Design the upright that hangs a gearmotor under the deck of a small robot car. Two of them clamp each gearbox, one on either side, and all should be the same piece.

Datum: the deck's top face, on the upright's centreline. The deck is 3 mm thick. The inner upright passes through a slot of 11.6 x 3.3 mm; the outer one stands in an edge notch 13 mm long and 1.1 mm deep. The gearbox bears on the deck's underside and takes two M3 through screws, 5.5 and 23 mm below datum. The upright goes in from above, before the gearbox.

The wheel's overhang makes the inner upright pull down on the deck with up to 12 N. On the outer side, upright and 2 mm screw head together have 6 mm before the wheel rim. Keep within 31 mm below datum and 8 mm above. Dry rooms, pupils' hands, 200,000 a year.

The slot is 3.3 mm wide and the load small, so a flat piece of 3 mm sheet will do. I laser-cut it from acrylic, in a T: the stem drops through the slot and the head stops it.

The stem is 11.2 mm wide, which leaves 0.2 mm at each end of the slot. The 15 mm head bears 1.7 mm on each side there, so 12 N gives 12 / (2 x 1.7 x 3) = 1.2 MPa. Over the 13 mm notch only 1 mm a side remains, 1.1 mm deep. That is the poorer seat.

The lower screw hole is round, 3.6 mm, and fixes the height. The upper one is 5.5 mm long, so errors in the screw pitch don't stop assembly. The stem ends 28 mm down, with 3.2 mm of material below the lower hole.

The outer corners are rounded to 2 mm. Those under the head stay square, because a radius over 0.2 mm would ride on the slot's edge.

CAD program (FreeCAD, mm):

```python
"""Bracket. The head's shoulders lie on y = 0 and bear on the deck's top."""

import FreeCAD as App
import Part
from FreeCAD import Vector

SHEET_T = 3
BRACKET_L, STEM_W, HEAD_W, HEAD_H = 33.5, 11.2, 15, 5.5
BRACKET_R, BRACKET_HOLE, BRACKET_OBLONG = 2, 3.6, 5.5
BOX_W = 22.5
MOUNT_PITCH = 17.5
TYRE_D = 65
AXLE_Z = TYRE_D / 2
DECK_Z = AXLE_Z + BOX_W / 2
DECK_TOP = DECK_Z + SHEET_T

stem_l = BRACKET_L - HEAD_H
head = Part.makeBox(HEAD_W, HEAD_H, SHEET_T, Vector(-HEAD_W / 2, 0, 0))
stem = Part.makeBox(STEM_W, stem_l, SHEET_T, Vector(-STEM_W / 2, -stem_l, 0))
bracket = head.fuse(stem).removeSplitter()

# upright edges at the two ends
corners = [
    e for e in bracket.Edges
    if abs(e.CenterOfMass.z - SHEET_T / 2) < 1e-4
    and (abs(e.CenterOfMass.y + stem_l) < 1e-4 or abs(e.CenterOfMass.y - HEAD_H) < 1e-4)
]
bracket = bracket.makeFillet(BRACKET_R, corners)

r = BRACKET_HOLE / 2
slot_y = AXLE_Z - DECK_TOP + MOUNT_PITCH / 2
low = slot_y - BRACKET_OBLONG / 2
high = slot_y + BRACKET_OBLONG / 2
slot = Part.Wire([
    Part.LineSegment(Vector(r, low + r, 0), Vector(r, high - r, 0)).toShape(),
    Part.Arc(Vector(r, high - r, 0), Vector(0, high, 0), Vector(-r, high - r, 0)).toShape(),
    Part.LineSegment(Vector(-r, high - r, 0), Vector(-r, low + r, 0)).toShape(),
    Part.Arc(Vector(-r, low + r, 0), Vector(0, low, 0), Vector(r, low + r, 0)).toShape(),
])
bracket = bracket.cut(Part.Face(slot).extrude(Vector(0, 0, SHEET_T)))

hole_y = AXLE_Z - DECK_TOP - MOUNT_PITCH / 2
bracket = bracket.cut(Part.makeCylinder(r, SHEET_T, Vector(0, hole_y, 0)))

result = bracket
Part.show(result)
```
